We need the fixed body of an outdoor slew drive, 1,200 a year. Heights count from its post face, radii from the main axis.

- Post: 35 M20 bolts on 466.7 mm, every 10° except 0°. They pass through into a bearing ring.
- Bearing ring: back at 54.5, bore 431.8, recess 440 wide and 4.5 deep, four M10 threads at radius 245 (45°, 135°, 225°, 315°).
- Gear turning round it: 628 across, height 56.5 to 122.5.
- Seal lip: runs at height 129, radius 328 to 330.
- Worm: axis 339.1 out at 270°, height 75.5, 70 mm at its thickest. Its 88.9 mm bearings sit 136 to 166 either side.
- End caps: at ±207, with 88.8 spigots 40 long and four M12 x 1.25 screws each at radius 53.2, 28° off the radial line.
- Grease nipples M10 x 1: at 0 and ±179, away from the gear.

The worm pushes endways with up to 340 kN. Rain and dust stay out.

The body has to carry 340 kN from either end of the worm to the post and hold the worm's distance from the ring. I cast it in ductile iron, which yields at an overloaded corner where grey iron would crack. At 1,200 a year a pattern and one core for pan, bore and tube are worth having. The mould parts through the worm's axis, and the walls have 1.2° of draft.

The tube wall is 15 mm and the floor from tube to hub 20, since both carry the thrust. The pan only encloses the gear, at least 8 mm clear of its teeth, and is about 10 thick. The tube's ends swell to a radius of 64 round the cap screws. A 280 x 50 window lets gear and worm meet.

A spigot 4 high centres the bearing ring with 0.15 of play. It is milled in one set-up with the worm's bore, because together they fix the mesh. The rim is turned flat for the seal.

The model, in FreeCAD:

```python
"""Housing."""

import math
import FreeCAD as App
import Part
from FreeCAD import Vector

THICKNESS = 136.5
BORE_R = 431.8 / 2
BOLTS = 36
BOLT_CLEAR_D = 22
FIXED_BOLT_R = 466.7 / 2  # no bolt at 0°, where the bearing ring has the plug that its balls go in by
CLEAR_D, SINK_D, SINK = {10: 11, 12: 13}, {10: 17, 12: 19}, {10: 10.5, 12: 13}  # holes for socket screws
BREAK = 0.5
DRAFT = math.tan(math.radians(1.2))
HOUSING_R, RIM_Z, BACK_Z, BACK_ROUND = 334, 129, 28.5, 15
HUB_R, HUB_H, FLOOR, CAST_FILLET = 533 / 2, 54.5, 20, 5  # the floor carries the worm's thrust from the tube to the hub
PAN_R, REGISTER_R = 324, 220  # a spigot on the hub centres the inner ring and so fixes the mesh
CENTRES, WORM_Z = 339.1, 75.5
TUBE_R, TUBE_END, CONE_START, CONE_LONG, BLEND = 53, 207, 130, 30, 8
BOSS_R, LOBE_R, LOBE_ANGLE, LOBE_ROUND = 55, 64, 25, 15
CHAMBER_D, WINDOW_LONG, WINDOW_W = 76, 280, 50
SEAT_DEEP, SEAT_MOUTH, SEAT_LEAD = 72, 90.3, 2
FACING_R, FACING_Y = 346, 264  # reach of the cuts that face the rim and the tube's ends
RETAIN_R = 245
RETAIN_ANGLES = (45, 135, 225, 315)
RING_SPIGOT = 4
SPIGOT_PLAY = 0.15
CAP_SCREW_ANGLE = 28
CAP_PITCH = 1.25
CAP_THREAD = 26
FLANGE_R = 106.4 / 2
BEARING_OD = 88.9
NIPPLE_H = 10.5
NIPPLE_THREAD = 8
NIPPLE_SPOT = 19
END_NIPPLE = 179  # behind the bearing, so that its grease passes through the rollers
TUBE_NIPPLES = ((-END_NIPPLE, 60), (0, 52), (END_NIPPLE, 60))  # along the tube, seat from its axis
WORM = App.Placement(Vector(0, -CENTRES, WORM_Z), App.Rotation(Vector(0, 1, 0), 90))  # Z along the worm, Y toward the gear
ENDS = [App.Placement(Vector(0, 0, 0), App.Rotation(Vector(0, 1, 0), turn)) for turn in (0, 180)]
BOLT_ANGLES = [360 * k / BOLTS for k in range(BOLTS)]
LOBES = (90, 270)
CAP_SCREW_ANGLES = [side + way * CAP_SCREW_ANGLE for side in LOBES for way in (-1, 1)]


def polar(r, angle):
    return r * math.cos(math.radians(angle)), r * math.sin(math.radians(angle))


def circle_of(r, angles, z, flip=False):
    return [App.Placement(Vector(*polar(r, a), z), App.Rotation(Vector(1, 0, 0), 180 * flip)) for a in angles]


TUBE_SEATS = [WORM * App.Placement(Vector(0, -seat, along), App.Rotation(Vector(1, 0, 0), 90)) for along, seat in TUBE_NIPPLES]
CAP_SCREWS = [WORM * end * place for end in ENDS for place in circle_of(FLANGE_R, CAP_SCREW_ANGLES, TUBE_END)]


def drill(d, deep):
    return Part.makeCylinder(d / 2, deep, Vector(0, 0, -deep))


def tap(d, deep, pitch):
    """A blind thread, drilled three pitches deeper."""
    return [drill(d, deep), drill(d - pitch, deep + 3 * pitch)]


def counterbore(d, deep):
    return [drill(CLEAR_D[d], deep), drill(SINK_D[d], SINK[d]), break_mouth(SINK_D[d])]


def lead_in(d, mouth, deep):
    return Part.makeCone(d / 2, mouth / 2, deep, Vector(0, 0, -deep))


def break_mouth(d):
    return lead_in(d, d + 2 * BREAK, BREAK)


def cut_at(shape, places, tools):
    """Cut each tool in turn at all the places."""
    for tool in tools:
        shape = shape.cut([tool.transformed(place.toMatrix()) for place in places])
    return shape


def turned(points):
    """An outline of (r, z) turned round Z; a third number rounds that corner."""
    corners = [Vector(0, p[0], p[1]) for p in points]
    stops = []
    for k, corner in enumerate(corners):
        if len(points[k]) < 3:
            stops.append([corner])
            continue
        radius = points[k][2]
        before = (corners[k - 1] - corner).normalize()
        after = (corners[(k + 1) % len(corners)] - corner).normalize()
        half = before.getAngle(after) / 2
        reach = radius / math.tan(half)
        middle = corner + (before + after).normalize() * (radius / math.sin(half) - radius)
        stops.append([corner + before * reach, middle, corner + after * reach])
    edges = []
    for k, stop in enumerate(stops):
        edges.append(Part.LineSegment(stops[k - 1][-1], stop[0]).toShape())
        if len(stop) == 3:
            edges.append(Part.Arc(*stop).toShape())
    return Part.Face(Part.Wire(edges)).revolve(Vector(0, 0, 0), Vector(0, 0, 1), 360)


def lobed():
    """The outline of the caps and of the tube's ends."""
    # one corner, drawn with the flat square to X and then turned to its angle
    inner = LOBE_R - LOBE_ROUND
    centre = Vector(BOSS_R - LOBE_ROUND, math.sqrt(inner ** 2 - (BOSS_R - LOBE_ROUND) ** 2), 0)
    start = Vector(BOSS_R, centre.y, 0)
    end = centre * (LOBE_R / inner)
    middle = centre + (start + end - centre * 2).normalize() * LOBE_ROUND
    turn = App.Rotation(Vector(0, 0, 1), LOBE_ANGLE)
    corner = [turn.multVec(p) for p in (Vector(BOSS_R, 0, 0), start, middle, end)]
    edges = []
    for way in (1, -1):
        a, b, c, d = [p * way for p in corner]
        e, f, g, h = [Vector(-p.x, p.y, 0) for p in (a, b, c, d)]
        edges += [
            Part.Arc(Vector(a.x, -a.y, 0), Vector(way * BOSS_R, 0, 0), a).toShape(),
            Part.LineSegment(a, b).toShape(),
            Part.Arc(b, c, d).toShape(),
            Part.Arc(d, Vector(0, way * LOBE_R, 0), h).toShape(),
            Part.Arc(h, g, f).toShape(),
            Part.LineSegment(f, e).toShape(),
        ]
    return Part.Face(Part.Wire(edges))


def housing_body():
    """The casting's outside, long at the rim and at the tube's ends; it parts through the worm's axis."""
    long, high = TUBE_END + CONE_LONG, RIM_Z + CONE_LONG
    half = [(TUBE_R, CONE_START), (LOBE_R + 1, CONE_START + CONE_LONG + 2), (LOBE_R + 1, long), (0, long)]
    outline = lobed().translated(Vector(0, 0, -long))
    tube = outline.extrude(Vector(0, 0, 2 * long)).common(turned([(r, -z) for r, z in half[::-1]] + half))
    tube = tube.transformed(WORM.toMatrix())
    ring = turned([
        (0, -CAST_FILLET),
        (HUB_R - CAST_FILLET * DRAFT, -CAST_FILLET),
        (HUB_R + BACK_Z * DRAFT, BACK_Z, CAST_FILLET),
        (HOUSING_R - (WORM_Z - BACK_Z) * DRAFT, BACK_Z, BACK_ROUND),
        (HOUSING_R, WORM_Z),
        (HOUSING_R - (high - WORM_Z) * DRAFT, high),
        (0, high),
    ])
    body = ring.fuse(tube).Solids[0]
    # the blend runs where the skins of the ring and the tube meet
    skins = [ring.Shells[0], tube.Shells[0]]
    seam = []
    for edge in body.Edges:
        middle = Part.Vertex(edge.valueAt((edge.FirstParameter + edge.LastParameter) / 2))
        if all(skin.distToShape(middle)[0] < 0.01 for skin in skins):
            seam.append(edge)
    return body.makeFillet(BLEND, seam)


def housing_room(stock=0):
    """The gear's pan, the worm's chamber and the window between them, with stock left on the hub."""
    floor, high = BACK_Z + FLOOR, RIM_Z + CONE_LONG
    pan = turned([
        (0, HUB_H + stock),
        (HUB_R - stock * DRAFT, HUB_H + stock),
        (HUB_R + (HUB_H - floor) * DRAFT, floor, CAST_FILLET),
        (PAN_R - (RIM_Z - floor) * DRAFT, floor, CAST_FILLET),
        (PAN_R + (high - RIM_Z) * DRAFT, high),
        (0, high),
    ])
    x, r = (WINDOW_LONG - WINDOW_W) / 2, WINDOW_W / 2
    low_left, low_right = Vector(-x, -CENTRES, WORM_Z - r), Vector(x, -CENTRES, WORM_Z - r)
    top_left, top_right = Vector(-x, -CENTRES, WORM_Z + r), Vector(x, -CENTRES, WORM_Z + r)
    slot = Part.Wire([
        Part.LineSegment(low_left, low_right).toShape(),
        Part.Arc(low_right, Vector(x + r, -CENTRES, WORM_Z), top_right).toShape(),
        Part.LineSegment(top_right, top_left).toShape(),
        Part.Arc(top_left, Vector(-x - r, -CENTRES, WORM_Z), low_left).toShape(),
    ])
    window = Part.Face(slot).extrude(Vector(0, LOBE_R, 0))
    chamber = turned([(0, -TUBE_END), (CHAMBER_D / 2, -TUBE_END), (CHAMBER_D / 2, TUBE_END), (0, TUBE_END)])
    return pan.multiFuse([window, chamber.transformed(WORM.toMatrix())])


def housing_breaks():
    """A vee tool's cuts at both ends of the bore, round the mounting face and round the rim, where it runs on through the tube's blend."""
    rim_r, past_skin = HOUSING_R - (RIM_Z - WORM_Z) * DRAFT, 0.1
    tips = [(BORE_R, 0, -1), (BORE_R, HUB_H + RING_SPIGOT, 1), (HUB_R + past_skin, 0, -1), (rim_r + past_skin, RIM_Z, 1)]
    return [[(r, z - up * BREAK), (r + 2 * BREAK, z + up * BREAK), (r - 2 * BREAK, z + up * BREAK)] for r, z, up in tips]


housing = housing_body()
housing = housing.cut(Part.makeCylinder(FACING_R, THICKNESS, Vector(0, 0, RIM_Z)))
housing = housing.cut(drill(2 * FACING_R, HUB_H))
for way in (-1, 1):
    corner = Vector(way * (TUBE_END + LOBE_R) - LOBE_R, -FACING_Y - 3 * LOBE_R, WORM_Z - LOBE_R)
    housing = housing.cut(Part.makeBox(2 * LOBE_R, 3 * LOBE_R, 2 * LOBE_R, corner))
housing = housing.cut(housing_room())
housing = housing.fuse(Part.makeCylinder(REGISTER_R - SPIGOT_PLAY / 2, RING_SPIGOT, Vector(0, 0, HUB_H)))
housing = housing.cut(Part.makeCylinder(BORE_R, 2 * THICKNESS, Vector(0, 0, -THICKNESS)))
for corners in housing_breaks():
    housing = housing.cut(turned(corners))

seats = [WORM * end * App.Placement(Vector(0, 0, TUBE_END), App.Rotation()) for end in ENDS]
housing = cut_at(housing, seats, [drill(BEARING_OD, SEAT_DEEP), lead_in(BEARING_OD, SEAT_MOUTH, SEAT_LEAD)])
housing = cut_at(housing, CAP_SCREWS, tap(12, CAP_THREAD, CAP_PITCH))
housing = cut_at(housing, circle_of(FIXED_BOLT_R, BOLT_ANGLES[1:], 0, flip=True), [drill(BOLT_CLEAR_D, HUB_H), break_mouth(BOLT_CLEAR_D)])
housing = cut_at(housing, circle_of(RETAIN_R, RETAIN_ANGLES, 0, flip=True), counterbore(10, HUB_H))
housing = cut_at(housing, TUBE_SEATS, [Part.makeCylinder(NIPPLE_SPOT / 2, NIPPLE_H), drill(10, NIPPLE_THREAD), drill(9, LOBE_R / 2)])

result = housing.removeSplitter()
Part.show(result)
```
